A fruit crusher's hopper is lifted off for washing. Turning catches hold it to the frame, and wet fingers must work them without tools. This is the right-hand catch.

- It turns on a fixed upright M6 screw, which stays in the frame. The screw's head is 10 mm across flats.
- Measured from the screw's axis, the hopper's foot flange begins at 15.2 mm and the hopper's upright wall stands at 24.1 mm.
- The flange is 0.91 mm thick. When open, the catch rests on a 0.7 mm shim, so it must climb onto the flange as it turns. A spring washer above presses it down.
- Shut, it holds 105 N of lift. Open, it clears the flange completely, after at most half a turn.
- Juice, water, outdoor use.
- 8,000 a year.

A disc on an off-centre pivot does the job with no loose pieces: its wide side covers the flange, and its narrow side clears it. It is stamped from 1.52 mm stainless 304.

The disc is 36 mm across, with its 6.4 mm hole 7.9 mm off centre. Shut, it reaches about 24 mm toward the hopper, just short of the wall. After 130° its edge is about 10 mm from the pivot on that side, well clear of the flange.

One side is cut straight and folded up as a thumb tab, which also stiffens the plate. Under the rim a ground ramp, 2 mm wide and 0.6 mm high, lifts it over the 0.2 mm step from shim to flange.

The 105 N acts about 10 mm beyond the screw's head. Over 25 mm of width that gives about 109 MPa, about half the yield.

CAD program (OpenSCAD, mm):

```openscad
// Right lock plate.

$fn = 192;

LOCK_T = 1.52;
LOCK_D = 36;
LOCK_HOLE = 6.4;
LOCK_OFF = [6.5, 4.5];
LOCK_FOLD = 7;
LOCK_TAB = 6;
LOCK_RAMP = 2;  // lead-in under the rim
LOCK_RISE = 0.6;
LOCK_CHORD = 2 * sqrt(pow(LOCK_D, 2) / 4 - pow(LOCK_FOLD, 2));

hand = 1;

centre = [hand * LOCK_OFF[0], -LOCK_OFF[1], 0];
fold_y = centre[1] - LOCK_FOLD;
bend_r = 2 * LOCK_T;  // outside of the bend

eps = 0.01;

// The flat of a lock plate about its centre, with the fold toward -y.
module lock_disc() {
    linear_extrude(LOCK_T)
        intersection() {
            circle(d = LOCK_D);
            translate([-LOCK_D / 2, -LOCK_FOLD])
                square(LOCK_D);
        }
}

// Upright tab, standing on the end of the bend.
module lock_tab() {
    tab_r = (pow(LOCK_CHORD / 2, 2) + pow(LOCK_TAB, 2)) / (2 * LOCK_TAB);

    translate([0, LOCK_T, 0])
        rotate([90, 0, 0])
            linear_extrude(LOCK_T)
                intersection() {
                    translate([0, LOCK_TAB - tab_r])
                        circle(r = tab_r);
                    translate([-LOCK_CHORD / 2, 0])
                        square([LOCK_CHORD, LOCK_TAB + eps]);
                }
}

module ramp() {
    rotate_extrude()
        polygon([
            [LOCK_D / 2 - LOCK_RAMP, -eps],
            [LOCK_D / 2 + LOCK_RAMP, -eps],
            [LOCK_D / 2 + LOCK_RAMP, 2 * LOCK_RISE],
            [LOCK_D / 2 - LOCK_RAMP, 0]
        ]);
}

// Quarter bend about the x axis, reaching eps into the disc and the tab.
module bend() {
    inner_r = bend_r - LOCK_T;
    step = 3.75;

    rotate([90, 0, 90])
        linear_extrude(LOCK_CHORD, center = true)
            polygon(concat(
                [[-bend_r, eps]],
                [for (a = [180 : step : 270]) bend_r * [cos(a), sin(a)]],
                [[eps, -bend_r], [eps, -inner_r]],
                [for (a = [270 : -step : 180]) inner_r * [cos(a), sin(a)]],
                [[-inner_r, eps]]
            ));
}

module plate() {
    difference() {
        union() {
            translate(centre)
                difference() {
                    lock_disc();
                    ramp();
                }
            translate([centre[0], fold_y, bend_r])
                bend();
            translate([centre[0], fold_y - bend_r, bend_r])
                lock_tab();
        }
        translate([0, 0, -eps])
            cylinder(d = LOCK_HOLE, h = LOCK_T + 2 * eps);
    }
}

plate();
```
